- Purpose: passes vacuum from a fixed housing into a turning spindle, and keeps the spindle's two bearings apart.
- Datum: the spindle's axis, with z = 0 midway between the bearings.
- Housing: bore 28.01 mm. A 4.2 mm air hole enters it at z = 0, at an angle that the fitter can't see during assembly.
- Bearings: 6001, 28 mm outside. Their inner side faces lie at z = ±7. Only the outer rings may be touched; everything within 23 mm diameter turns.
- Spindle: 12 mm, with an air hole at z = 0, in a groove 3 mm wide and 9.6 mm in diameter that runs all round. O-rings of 1.5 mm cord sit in grooves 9.6 mm in diameter at z = ±4.2.
- Duty: 0.8 bar of vacuum, up to 250 rpm, no oil supply.
- Quantity: 60 a year.

The O-rings rub on this ring's bore, so it needs a smooth surface that lasts with little grease. Free-cutting brass turns to that finish, and bore and outside are cut in one chucking so that they run true.

The bore is 12.1 mm. This clears the spindle by 0.05 mm all round and squeezes the 1.5 mm cord to 1.25 mm, about 17%. Chamfers at the bore's mouths let the O-rings enter uncut. But one of them must then slide across the 3 mm hole, and a sharp edge there can nick it: the hole's edge in the bore is therefore rounded by 0.3 mm and polished.

A groove 4 mm wide and 2 mm deep runs round the outside, so the housing's air hole meets it at any angle. One 3 mm hole leads from the groove to the bore, where the spindle's own groove takes in the vacuum at any angle.

The ring is 14 mm long. Each face is recessed 0.5 mm inside 23 mm diameter, so only the outer bearing rings touch it. The outside is 27.97 mm, which leaves room for a film of adhesive that holds the ring and seals the groove toward the bearings.

The part in FreeCAD (millimetres):

```python
"""Feed ring. Spaces the spindle's bearings, and leads the vacuum in between its two O-rings; the groove meets the port however the ring is turned."""

import FreeCAD as App
import Part
from FreeCAD import Vector

SLIP = 0.03
SHAFT = 12
BEARING_D = 28
BEARING_CLEAR = 23
FEED_HALF = 7
AIR_BORE = 4
X = Vector(1, 0, 0)
Z = Vector(0, 0, 1)


def half_section(points):
    """Half the section of a round piece about z, through (radius, z)."""
    corners = [Vector(-r, 0, z) for r, z in points]  # on the -x side, so that the seam lies opposite the hole
    return Part.Face(Part.makePolygon(corners + corners[:1]))


FEED_D, FEED_BORE, FEED_RELIEF, FEED_GROOVE, FEED_ROUND = BEARING_D - SLIP, SHAFT + 0.1, 0.5, 24, 0.3
FEED_CHAMFER = 0.4

# The upper half of the section, from the bore to the groove
floor = FEED_HALF - FEED_RELIEF
upper = [
    (FEED_BORE / 2, floor - FEED_CHAMFER),
    (FEED_BORE / 2 + FEED_CHAMFER, floor),
    (BEARING_CLEAR / 2, floor),
    (BEARING_CLEAR / 2, FEED_HALF),
    (FEED_D / 2 - FEED_CHAMFER, FEED_HALF),
    (FEED_D / 2, FEED_HALF - FEED_CHAMFER),
    (FEED_D / 2, AIR_BORE / 2),
    (FEED_GROOVE / 2, AIR_BORE / 2),
]
lower = [(r, -z) for r, z in reversed(upper)]

ring = half_section(upper + lower).revolve(Vector(0, 0, 0), Z, 360)
ring = ring.cut(Part.makeCylinder(3 / 2, FEED_D / 2, Vector(FEED_D / 2, 0, 0), -X))

# the hole's edge in the bore, which an O-ring slides across; polished
bore_edge = [e for e in ring.Edges if abs(e.CenterOfMass.x - FEED_BORE / 2) < 0.3]
ring = ring.makeFillet(FEED_ROUND, bore_edge)

result = ring
Part.show(result)
```
